This is the hinge shaft of a small powered door leaf on a delivery robot. z is measured up the shaft from the shelf that carries the door frame.

- Plain bushes, bore 8 mm, 4 mm long, centred at z = 2 and z = 259.
- A friction clutch with an 8 mm bore sits at the lower end, from z = -46.9 up. Its M4 set screw bears 3.75 mm above that end, 3 mm from the axis.
- The leaf's backing plate, from z = 7.45 to 253.55, lies flat against the shaft, 3 mm from its axis. Three M3 screws hold it at z = 48, 130.5 and 213.
- Clutch and plate face the same way.
- Torque 0.8 N m. A pull on the shut leaf puts 50 N on the shaft, shared by the three screws.
- Quarter-turn motion; cleaned with damp cloths.
- 1,000 a year.

Damp cloths and plastic bushes call for a smooth shaft that does not rust. I take 303 stainless, which also taps well, face it to 308.9 mm and grind it to 7.96 mm for 0.04 mm of play.

Two flats, both 3 mm from the axis, are milled on the same side. The short one at the foot takes the clutch's set screw. The long one, z = 7.25 to 253.75, seats the leaf's plate, so the leaf cannot turn on the shaft. The shaft stays round in both bushes.

Three M3 threads go right through. The middle one is the weak section: 50 N shared by three screws bends it with 1.8 N m, and about 19 mm³ remains there, so about 95 MPa without any help from the plate.

The model, in build123d:

```python
"""Door shaft."""

from build123d import *

SHEET = 3.04
TALL_H = 261
LEAF_INSET = 4.5
DRIVE_GAP = 30
DRIVE_TOP = -SHEET - DRIVE_GAP
SHAFT_D = 8
SHAFT_FLAT = 3
SHAFT_PLAY = 0.04
BUSH_FLANGE = 1
PULLEY_Z = DRIVE_TOP + BUSH_FLANGE + 0.1
PULLEY_HUB = 7.5
CLUTCH_L = 15
CLUTCH_Z = PULLEY_Z - CLUTCH_L
LEAF_WALL = 2.2
LEAF_SCREW_INSET = 48
PLATE_INSET = LEAF_INSET + LEAF_WALL + 0.75
RISE = (Align.CENTER, Align.CENTER, Align.MIN)


def between(low, high):
    """A box from corner to corner."""
    return Solid.make_box(*(b - a for a, b in zip(low, high)), Plane(low))


def holes(d, spots, depth=None):
    """Holes in the piece that is being built."""
    with Locations(*spots):
        Hole(d / 2, depth)


def leaf_screws(h):
    return [(0, k * (h / 2 - LEAF_SCREW_INSET)) for k in (-1, 0, 1)]


def shaft(ends, flats, tapped=()):
    """An 8 mm shaft with flats toward +x."""
    with BuildPart() as part:
        with Locations((0, 0, ends[0])):
            Cylinder((SHAFT_D - SHAFT_PLAY) / 2, ends[1] - ends[0], align=RISE)
        chamfer(part.edges().filter_by(GeomType.CIRCLE), 0.5)
        for low, high in flats:
            add(between((SHAFT_FLAT, -SHAFT_D, low), (SHAFT_D, SHAFT_D, high)), mode=Mode.SUBTRACT)
        for z in tapped:
            holes(3, [Location((0, 0, z), (0, 90, 0))], SHAFT_D)
    return part.part


def door_shaft_sizes(h):
    """Its ends, its flats and its threads."""
    return (CLUTCH_Z, h + 1), ((CLUTCH_Z, CLUTCH_Z + PULLEY_HUB), (PLATE_INSET - 0.2, h - PLATE_INSET + 0.2)), [h / 2 + z for _, z in leaf_screws(h)]


result = shaft(*door_shaft_sizes(TALL_H))
```
